The body of a small robot joint holds its gear and motor on one axis, z, and joins the next link along x, square to it. From the crossing of the axes:

- a 40×65×10 bearing lies at z = 33–43, clamped by a Ø81.6 ring with twelve M3 screws on a 73 mm circle;
- a Ø60 gear ring seats at z = 6, with twelve M3 on 54 mm;
- a motor with a Ø62 body and a Ø44 pilot seats from behind at z = −0.5, with four M3 on 56 mm;
- the next link's V flange meets it at x = 56.5, with a Ø44 pilot, Ø71 rim, Ø63 neck and a Ø4 dowel 27 mm off centre, toward the bearing. A split clamp 10 mm wide grips both rims by flanks 20° off the face, behind 2 mm lands.

Wires pass from behind the motor to the x end. The rear is open for service under a cover with a 15° seam that falls toward x. The cover presses a gasket onto the barrel's rim, which crosses the axis at z = −43.9, and is held by four M2.5 screws through its lap. The joint's peak torque is 56 N m, and the x end can see 100 N m of bending if the arm stalls against an obstacle. Yearly need: 180, in coolant splash.

A hollow tee with rooms inside is a casting's shape, and 180 a year suits sand moulds. The barrel is Ø90 and the branch Ø89. At 100 N m the branch's narrowest section, the Ø63 neck round the Ø44 bore, sees about 5 MPa. The flat 6 mm end wall works harder, as it carries the load from the neck 8 mm out to the branch's wall: 32 N/mm on that lever gives at most 43 MPa, about half of A356's yield even as cast. So the walls of 4.5 to 5 mm are set by what A356 fills in sand.

The bores step down from the front: Ø82, Ø65, Ø60, Ø44. One chucking therefore turns bearing seat, gear seat and motor pilot true to each other. A 6.5 mm web carries the gear in front and the motor behind. The bearing's seat is 9.85 mm deep, so the clamping ring bears on the bearing first.

A cored pocket round the gear, away from the branch, evens out the thick metal there. The branch's room is open to the motor side but walled off from the gear, so wires pass and grease stays in the gear.

The branch ends in a V flange with a Ø44 bore. Its dowel slot is 1 mm longer than the dowel toward the pilot, so the two do not fight over position.

Left dry, three places would let coolant in: the V face, the 0.15 mm gap under the clamping ring, which leads to the bearing's seat, and the cover's four tapped holes, which run through the wall outside the gasket. So the outer 5 mm of the face, which lies clear of the dowel slot, gets a bead of flange sealant before it is clamped. The floor of the Ø82 bore gets another between bearing and screw holes before the ring goes on; the floor is about 2 mm wide there, and a 0.5 mm bead spreads to 1.3 mm in the gap. The cover's screws go in with threadlocker, which fills their threads. Each is cleaned off and renewed whenever its joint is opened.

The part in CadQuery (millimetres):

```python
"""Wrist housing."""

import math
import cadquery as cq

EDGE = 0.4  # lead-in on every turned edge
PIN_SLOT, PIN_SLOT_PLAY = 1, 0.03  # a slot is so much longer and wider than the dowel that clocks in it
PITCH = {2.5: 0.45, 3: 0.5, 4: 0.7, 5: 0.8, 6: 1, 8: 1.25}
SUNK_SIZE = 2.5
DRILL_POINT = 140

radius, wall, front, branch, front_edge = 45, 4.5, 51, 51, 1
seam, slant, lap, cap_screw_angles = -38, 15, 7, (65, 155, 245, 335)
mouth, retainer_top = 82, 49.5
branch_room, gear_wall = 45, 37
main_top, main_outside, main_width = 43, 65, 10
boss_width, cup_width = 3, 25
spline_outside, can_pilot = 60, 44
# screws: size, length, count, circle, start
retainer_screws = (3, 10, 12, 73, 15)
spline_screws = (3, 14, 12, 54, 15)
can_screws = (3, 35, 4, 56, 30)

WEB = 6.5  # carries the circular spline in front and the motor behind
SPLINE_PILOT, POCKET_FLAT = 4, 0.2  # the depth of the gear's seat, with 0.5 of relief at its mouth; the share of the radius by which the pocket round the gear passes the axis
PINCH = 0.15  # the bearing's outer ring stands so far above the face that the retainer is screwed to; flange sealant closes the gap
CAST_ROOT = 2.5  # inside corners of castings
BRANCH_STEP, BLEND = 0.5, 4  # the branch is a little slimmer than the barrel, and blends into it
GASKET_ROOM = 1.1

# the stack, from the output bearing back to the motor
main_seat = main_top - main_width
mouth_floor = main_top - PINCH
boss_top = main_seat - 1
cup_rim = boss_top - cup_width
spline_seat = cup_rim - 1
can_top = spline_seat - WEB
rim = seam - lap + GASKET_ROOM
retainer_grip = retainer_top - main_top - retainer_screws[0] - 0.2

# the V flange
v_neck, v_rim, v_land, v_length, v_pilot, v_pin, v_pin_at = 63, 71, 2, 5.5, 44, 4, 27
V_ANGLE = 20
V_PIN_LENGTH = 10


def sin(degrees):
    return math.sin(math.radians(degrees))


def cos(degrees):
    return math.cos(math.radians(degrees))


def tan(degrees):
    return math.tan(math.radians(degrees))


def thread_depth(size, engaged):
    return engaged + 1.5 * PITCH[size] + 0.1


def core_depth(size, depth):
    return depth + 1.5 * PITCH[size] + 0.1


def slanted(z, angle):
    """The plane through the axis at z that falls toward the branch."""
    return cq.Plane(origin=(0, 0, z), xDir=(cos(angle), 0, -sin(angle)), normal=(sin(angle), 0, cos(angle)))


def branch_end(x, z=0):
    """The end of a branch: z points out of it, and x to its dowel."""
    return cq.Plane(origin=(x, 0, z), xDir=(0, 0, 1), normal=(1, 0, 0))


def tee():
    """A solid barrel with its branch, left long at the back until the seam is cut."""
    barrel = (
        cq.Workplane(cq.Plane(origin=(0, 0, -2 * radius), xDir=(-1, 0, 0), normal=(0, 0, 1)))
        .circle(radius)
        .extrude(front + 2 * radius)
    )
    arm = cq.Workplane(branch_end(0)).circle(radius - BRANCH_STEP).extrude(branch)
    return barrel.union(arm).edges("%BSPLINE").fillet(BLEND)


def cored_branch():
    """The cored room in a branch: open to the motor's side, walled off from the gear."""
    r, flat = radius - wall - 1, radius * 0.65
    half = math.sqrt(r**2 - flat**2)
    gear = cq.Workplane("XY", origin=(0, 0, can_top)).circle(gear_wall).extrude(radius)
    return (
        cq.Workplane("YZ", origin=(radius / 3, 0, 0))
        .moveTo(-half, flat)
        .threePointArc((0, -r), (half, flat))
        .close()
        .extrude(branch_room - radius / 3)
        .faces(">X").edges().fillet(CAST_ROOT)
        .cut(gear)
    )


def gear_pocket():
    """Cored out round the gear, on the side away from the branch."""
    floor = spline_seat + SPLINE_PILOT
    r, flat = radius - wall, POCKET_FLAT * radius
    half = math.sqrt(r**2 - flat**2)
    return (
        cq.Workplane("XY", origin=(0, 0, floor))
        .moveTo(flat, half)
        .threePointArc((-r, 0), (flat, -half))
        .close()
        .extrude(main_seat - wall - floor)
        .edges("|Z").fillet(2 * CAST_ROOT)
        .faces("|Z").edges().fillet(CAST_ROOT)
    )


passage, inside, gear_top = spline_outside / 2 + 0.3, radius - wall, spline_seat + SPLINE_PILOT - 0.5

part = tee().edges(">Z").chamfer(front_edge)
part = part.cut(cq.Workplane(slanted(rim, slant)).rect(8 * radius, 8 * radius).extrude(-4 * radius))

# retainer's mouth, bearing seat, gear seat, web and motor room
room = (
    cq.Workplane("XZ")
    .polyline([
        (0, front), (mouth / 2, front), (mouth / 2, mouth_floor),
        (main_outside / 2 + EDGE, mouth_floor), (main_outside / 2, mouth_floor - EDGE), (main_outside / 2, main_seat),
        (passage, main_seat), (passage, gear_top), (spline_outside / 2, gear_top), (spline_outside / 2, spline_seat),
        (can_pilot / 2, spline_seat), (can_pilot / 2, can_top + 2 * EDGE), (can_pilot / 2 + 2 * EDGE, can_top),
    ])
    .lineTo(inside - CAST_ROOT, can_top)
    .radiusArc((inside, can_top - CAST_ROOT), CAST_ROOT)
    .lineTo(inside, -2 * radius)
    .lineTo(0, -2 * radius)
    .close()
    .revolve(360, (0, 0), (0, 1))
)
part = part.cut(room).cut(cored_branch()).cut(gear_pocket())

# a female V flange with its bore and dowel slot; flange sealant goes on the face, outside the dowel slot
face = branch + v_length
v_root = v_land + (v_rim - v_neck) / 2 * tan(V_ANGLE)
bore = cq.Workplane(branch_end(branch)).circle(v_pilot / 2).extrude(-(branch - branch_room + 1))
flange = (
    cq.Workplane("XZ")
    .polyline([
        (branch, v_pilot / 2), (face - EDGE, v_pilot / 2), (face, v_pilot / 2 + EDGE),
        (face, v_rim / 2 - EDGE), (face - EDGE, v_rim / 2), (face - v_land, v_rim / 2),
        (face - v_root, v_neck / 2), (branch, v_neck / 2),
    ])
    .close()
    .revolve(360, (0, 0), (1, 0))
)
# the slot lies toward the pilot, and takes up the scatter of their distance
pin_slot = (
    cq.Workplane(branch_end(face, v_pin_at))
    .slot2D(v_pin + PIN_SLOT, v_pin + PIN_SLOT_PLAY)
    .extrude(-(V_PIN_LENGTH / 2 + 2))
)
part = part.cut(bore).union(flange).cut(pin_slot)

# blind tapped holes for the retainer's screws
size, length, count, circle, start = retainer_screws
depth = thread_depth(size, length - retainer_grip)
core, core_end = (size - PITCH[size]) / 2, core_depth(size, depth)
thread = (
    cq.Workplane("XZ")
    .polyline([
        (0, 0), (size / 2, 0), (size / 2, -depth), (core, -depth),
        (core, -core_end), (0, -core_end - core / tan(DRILL_POINT / 2)),
    ])
    .close()
    .revolve(360, (0, 0), (0, 1))
    .val()
)
part = part.cut(
    cq.Workplane("XY", origin=(0, 0, mouth_floor))
    .polarArray(circle / 2, start, 360, count)
    .eachpoint(lambda loc: thread.moved(loc), True)
)

for size, length, count, circle, start in (spline_screws, can_screws):
    part = part.cut(
        cq.Workplane("XY", origin=(0, 0, spline_seat))
        .polarArray(circle / 2, start, 360, count)
        .circle(size / 2)
        .extrude(-WEB)
    )

# through the wall, outside the gasket: threadlocker seals the cover's screws
for a in cap_screw_angles:
    z = seam - lap / 2 - radius * cos(a) * tan(slant)
    part = part.cut(
        cq.Workplane("YZ", origin=(radius + 1, 0, z))
        .circle(SUNK_SIZE / 2)
        .extrude(-(wall + 2))
        .rotate((0, 0, 0), (0, 0, 1), a)
    )

result = part
```
